- First length of the little finger of a powered hand, between knuckle and fingertip.
- Datum: knuckle axis; (toward palm, up) in mm, finger open.
- Knuckle: fixed base 7 wide, axle 3.
- Fingertip joint at (5, 30): ears 7 across, axle 2.5. It folds toward the palm.
- A 1 mm pin at (3.1, 24.6) holds the return spring's leg.
- Drive link, 5 wide, with a 1.5 cross pin 14 long at (10.5, 8.3). If the finger is struck from behind, the pin must be free to run through (9.6, 12.5) to (6.5, 16).
- Two coupling bars, 4.6 across together and 6.9 over the screw heads at both ends, run from (-3.5, 7.8) to (12.1, 33).
- With 50 N on the fingertip the pin pulls 450 N when open, and 190 N sideways toward the palm at 85° of bend. Grip: 75 N on the palm side.
- In view, touched daily; 500 a year.

Link and bars must pass through the segment, which makes it a thin, curved channel with ears at both ends. Casting gives that form directly. 304 stainless suits the narrow metal that is left beside the pin. Pivot holes are reamed and the slot is milled afterwards, since the pin has only 0.1 mm of play in it, and the surface is gilded.

The channel is 7.2 mm wide. The knuckle ears are 1.5 mm thick and those at the fingertip 1.2 mm.

A curved slot, 1.6 mm wide, runs through both flanks. The drive pin pulls at its foot, and a blow from behind lets the finger fold by up to 46° as the pin runs along it. At full bend the pin presses on the rails between slot and palm, so the palm-side corners are kept full there.

Two changes are asked of the drive link's designer, and both must be made before the finger is built. The flanks are 12 mm across at the slot's foot, so a 14 mm pin stands 1 mm out on each side, where it can catch skin and cloth: the pin is to be 12 mm long. It then ends flush to within 0.2 mm, and still bears on the flanks' full 2.4 mm. And on this short finger a link with a full head runs into the coupling bars at the slot's end, by 0.25 mm if the finger was open and by 0.41 mm if it was already bent by 17°, so that a hard blow on the open finger ends on the bars at 45°: the head's upper back corner is to lose 0.6 mm to a flat at 30° to its top. That clears the bars by 0.1 mm, and leaves 0.4 mm of steel over the pin there. The segment is drawn to suit both, with the slot at its full length. The model below shows only the segment, without the drive pin or the link.

The palm side opens into a slanted mouth below the upper joint, into which the fingertip folds.

The part in build123d (millimetres):

```python
"""Short inner segment."""

import math
from bisect import bisect
from itertools import accumulate
from build123d import *

FINGERS = {"index": ((-24.5, 4, 90), -2.5, 33.5), "middle": ((-6, 6.5, 92), 1, 39),
           "ring": ((12.5, 5, 89.5), 5, 33.5), "little": ((31, 2.5, 85.5), 7.5, 30)}
MIDDLE_F = 5
DRIVE_PIN = (10.5, 8.3)
OVERLOAD_SLOT, SLOT_W = [DRIVE_PIN, (9.6, 12.5), (6.5, 16)], 1.6
KNUCKLE_D = 3
AXLE_D = 2.5
SKIRT_FULLNESS = (2.6, 4.5)  # back and palm side of an inner segment; the full corners are the rails that hold the drive pin in its slot
CHANNEL_HALF = 3.6
KNUCKLE_EAR = 5.1
MIDDLE_EAR = 4.8
WINDOW_TOP, MOUTH_DEPTH, SHOULDER, THROAT_F = 15.7, 13.5, 4, 7.6
RELIEF_F = 10.4
LINK_HALF = 2.5
SPRING_PIN, SPRING_PIN_D = (-1.9, -5.4), 1
SIDE = Plane((0, 0, 0), x_dir=(0, -1, 0), z_dir=(-1, 0, 0))
UPRIGHT = Plane((0, 0, 0), x_dir=(0, 0, 1), z_dir=(0, 1, 0))
CUT = Mode.SUBTRACT


def loft_section(x, y0, y1, z0, z1, n, mid, slope, side):
    """The outline across X at x: y0 to y1 wide at height mid, z0 to z1 high. n: 2 an ellipse, 3 full, 6 nearly square; (above, below) if they differ. Both halves lean in from mid by slope, the draft."""
    y, half, edges = (y0 + y1) / 2, (y1 - y0) / 2, []
    for high, power in zip((z1 - mid, z0 - mid), n if isinstance(n, tuple) else (n, n)):
        if abs(high) < 1e-6:
            edges.append(Edge.make_line((x, y1, mid), (x, y0, mid)))
            continue
        lean = min(slope * abs(high), 0.6 * half)
        turns = [k * math.pi / 400 for k in range(401)]
        rise = [abs(math.sin(t)) ** (2 / power) if 0 < k < 400 else 0 for k, t in enumerate(turns)]
        fine = [Vector(x, y + (half - lean * r) * math.copysign(abs(math.cos(t)) ** (2 / power), math.cos(t)), mid + high * r) for t, r in zip(turns, rise)]
        run = [0, *accumulate((b - a).length for a, b in zip(fine, fine[1:]))]
        spots = [(bisect(run, s := run[-1] * k / 12) - 1, s) for k in range(1, 12)]
        points = [fine[0], *(fine[i] + (fine[i + 1] - fine[i]) * ((s - run[i]) / (run[i + 1] - run[i])) for i, s in spots), fine[-1]]
        ways = [Vector(0, -lean, way * high).normalized() * (run[-1] / 12) for way in (1, -1)]
        edges.append(Edge.make_spline(points, ways, parameters=list(range(13)), scale=False))
    return Wire([edges[side < 0], Edge.make_line((x, y0, mid), (x, y1, mid))] if side else edges)


def rounded(s, depth, how):
    """Rows that close the end s over depth: a "dome", a barrel about "y" or "z" (which narrows at its tip, for draft), or "flat" with an edge of that radius."""
    x, y0, y1, z0, z1, n, mid = s
    y, out = (y0 + y1) / 2, []
    for f in (0.12, 0.2, 0.3, 0.4, 0.5, 0.6, 0.7, 0.8, 0.87, 0.93, 0.97, 0.99, 1):
        fy, fz = {"dome": (f, f), "y": (1, f), "z": (f, 1 - (1 - f) ** 4 * 1.3), "flat": (1, 1)}[how]
        edge = abs(depth) * (1 - f) * (how == "flat")
        out.append((x + depth * (1 - math.sqrt(1 - f * f)), y + (y0 - y) * fy + edge, y + (y1 - y) * fy - edge, mid + (z0 - mid) * fz + edge, mid + (z1 - mid) * fz - edge, n, mid))
    return out


def even(rows):
    """Rows at even steps, on curves that pass through the given ones and never overshoot them: a loft through uneven sections bulges."""
    flat = [(*r[:5], *(r[5] if isinstance(r[5], tuple) else (r[5], r[5])), r[6]) for r in rows]
    steps = [math.hypot(b[0] - a[0], max(abs(v - u) for u, v in zip(a[1:5], b[1:5]))) for a, b in zip(flat, flat[1:])]
    rates = [[(v - u) / h for u, v in zip(a, b)] for a, b, h in zip(flat, flat[1:], steps)]
    slopes = [rates[0], *([2 * p * q / (p + q) if p * q > 0 else 0 for p, q in zip(a, b)] for a, b in zip(rates, rates[1:])), rates[-1]]
    out, count = [], 30
    for i in range(count):
        s, k = i * sum(steps) / (count - 1), 0
        while k < len(steps) - 1 and s > steps[k]:
            s, k = s - steps[k], k + 1
        t, h = s / steps[k], steps[k]
        r = [(1 + 2 * t) * (1 - t) ** 2 * a + t * (1 - t) ** 2 * h * p + t * t * (3 - 2 * t) * b + t * t * (t - 1) * h * q for a, b, p, q in zip(flat[k], flat[k + 1], slopes[k], slopes[k + 1])]
        out.append((*r[:5], (r[5], r[6]), r[7]))
    return out


def laid(rows, wall, start, end, past):
    rows = [(*r[:5], r[5] if len(r) > 5 else 2.5, r[6] if len(r) > 6 else (r[3] + r[4]) / 2) for r in rows]
    if wall:
        slope = lambda k, i: (rows[min(k + 1, len(rows) - 1)][i] - rows[max(k - 1, 0)][i]) / (rows[min(k + 1, len(rows) - 1)][0] - rows[max(k - 1, 0)][0])
        rows = [(r[0], *(r[i] + wall * math.hypot(1, slope(k, i)) * (1 if i % 2 else -1) for i in range(1, 5)), *r[5:]) for k, r in enumerate(rows)]
    for way, how in ((1, start), (-1, end)):
        first, rest = (rows[0], rows[1:]) if way > 0 else (rows[-1], rows[-2::-1])
        first = (first[0] + way * (wall if how else -past * bool(wall)), *first[1:])
        rows = ((rounded(first, way * max(how[0] - wall, 1), how[1]) if how else [first]) + rest)[::way]
    return even(rows)


def body(rows, wall=0.0, start=None, end=None, side=0, past=1.0, draft=0.0, at=Plane.XY):
    """A smooth solid along X through rows (x, y0, y1, z0, z1, n, mid); n and mid may be left off; mid = z0 (a flat bottom) is for solid bodies with square or dome ends only.
    start, end: (depth, "dome", "y", "z" or "flat") closes that end inside the first or last x, round or with an edge radius, and the next row lies further in than depth; None cuts it square and leaves it open.
    With wall: the room inside, which runs past an open end. side: 1 or -1 gives only what lies above or below mid; a room then reaches 1 past it, so that a half shell is the one less the other. at: where X, Y and Z lie."""
    rows = [(*r[:6], r[6] - side * bool(wall)) for r in laid(rows, wall, start, end, past)]
    near = [(rows[max(k - 1, 0)], rows[min(k + 1, len(rows) - 1)]) for k in range(len(rows))]
    steep = [min(math.hypot(1, max(abs(b[1] - a[1]), abs(b[2] - a[2])) / (b[0] - a[0])), 4) for a, b in near]
    return Solid.make_loft([at * loft_section(*r, math.tan(math.radians(draft)) * s, side) for r, s in zip(rows, steep)])


def polar(r, angle, origin=(0, 0)):
    return origin[0] + r * math.cos(math.radians(angle)), origin[1] + r * math.sin(math.radians(angle))


def heading(a, b):
    return math.degrees(math.atan2(b[1] - a[1], b[0] - a[0]))


def outline(corners):
    """A polygon; a third number rounds that corner."""
    flat = [c[:2] for c in corners]
    turning = sum(a[0] * b[1] - a[1] * b[0] for a, b in zip(flat, flat[1:] + flat[:1]))
    with BuildSketch() as sketch:
        Polygon(*(flat if turning > 0 else flat[::-1]), align=None)
        for x, y, r in (c for c in corners if len(c) == 3):
            fillet(sketch.vertices().sort_by_distance((x, y, 0))[0], r)
    return sketch.sketch


def rect(x0, x1, y0, y1, r=0):
    return outline([(x, y, r) if r else (x, y) for x, y in ((x0, y0), (x1, y0), (x1, y1), (x0, y1))])


def disc(at, r):
    with BuildSketch() as sketch:
        with Locations(at):
            Circle(r)
    return sketch.sketch


def strap(a, ra, b, rb):
    """Two eyes and the tangents between them."""
    way, spread = heading(a, b), math.degrees(math.acos((ra - rb) / math.dist(a, b)))
    a1, a2, b1, b2 = (polar(r, way + s * spread, c) for c, r in ((a, ra), (b, rb)) for s in (1, -1))
    with BuildSketch() as sketch:
        with BuildLine():
            ThreePointArc(a1, polar(-ra, way, a), a2)
            Line(a2, b2)
            ThreePointArc(b2, polar(rb, way, b), b1)
            Line(b1, a1)
        make_face()
    return sketch.sketch


def along_x(sketch, x0, x1, mode=Mode.ADD):
    """Extrudes a finger's side outline across the finger."""
    extrude(SIDE.offset(-x0) * sketch, x1 - x0, dir=(1, 0, 0), mode=mode)


def along_y(sketch, y0, y1, mode=Mode.ADD):
    extrude(Plane.XZ.offset(-y0) * sketch, y1 - y0, dir=(0, 1, 0), mode=mode)


def along_z(sketch, z0, z1, mode=Mode.ADD):
    extrude(Plane.XY.offset(z0) * sketch, z1 - z0, dir=(0, 0, 1), mode=mode)


def segment_skin(length):
    return body([(2, -6.9, 6.9, -13.4, 6.4, SKIRT_FULLNESS, 0), (10, -6.4, 6.4, -13.3, 4.9, SKIRT_FULLNESS, -1.5),
                 (length - 12, -5.8, 5.8, -12.7, 1.6, (2.7, 2.4), -5), (length - 2, -6.3, 6.3, -12.7, -0.2, (3.2, 2.3), -6)], at=UPRIGHT)


def mouth_depth(length):
    return min(MOUTH_DEPTH, length - WINDOW_TOP - 2.3)


def segment_outside(length):
    """The inner segment without its channel: skirt, slanted mouth, and four ears."""
    joint, top, lip = (MIDDLE_F, length), length - SHOULDER, length - mouth_depth(length)
    with BuildPart() as segment:
        add(segment_skin(length))
        along_x(outline([(-9, 3.6), (4, 4), (15, 6), (15, lip - 1), (11.4, lip, 4), (4.4, top, 2), (-9, top)]), -9, 9, Mode.INTERSECT)
        along_x(strap((0, 0), 2.9, (1.2, 5), 3.6), -KNUCKLE_EAR, KNUCKLE_EAR)
        along_x(strap(joint, 2.5, (MIDDLE_F - 0.4, top - 1.2), 2.7), -MIDDLE_EAR, MIDDLE_EAR)
    return segment.part


def segment_room(length):
    """The channel for link and bars: a window below, a round throat above, and a relief between them in which the link runs to the slot's end (46 degrees of fold)."""
    with BuildPart() as room:
        along_z(disc((0, -7.2), 4.3), WINDOW_TOP + 2, length + 6)
        along_z(rect(-9, 9, -THROAT_F, 0), 0, length + 6, CUT)
        along_y(outline([(-CHANNEL_HALF, -6), (CHANNEL_HALF, -6), (CHANNEL_HALF, WINDOW_TOP, 1.6), (-CHANNEL_HALF, WINDOW_TOP, 1.6)]), -16, 9)
        along_x(outline([(-3.1, 10), (9.4, 10), (9.4, length + 6), (1.8, length + 6), (1.8, length - 8)]), -CHANNEL_HALF, CHANNEL_HALF)
        along_x(rect(THROAT_F, RELIEF_F, WINDOW_TOP - 2, WINDOW_TOP + 2), -LINK_HALF - 0.25, LINK_HALF + 0.25)
    return room.part


def segment_holes(length):
    return [((0, 0), KNUCKLE_D), ((MIDDLE_F, length), AXLE_D), ((MIDDLE_F + SPRING_PIN[0], length + SPRING_PIN[1]), SPRING_PIN_D)]


length = FINGERS["little"][2]

with BuildSketch() as slot:
    SlotArc(Edge.make_three_point_arc(*OVERLOAD_SLOT), SLOT_W)
with BuildPart() as segment:
    add(segment_outside(length))
    add(segment_room(length), mode=CUT)
    along_x(slot.sketch, -9, 9, CUT)
    for at, d in segment_holes(length):
        along_x(disc(at, d / 2), -9, 9, CUT)

result = segment.part
```
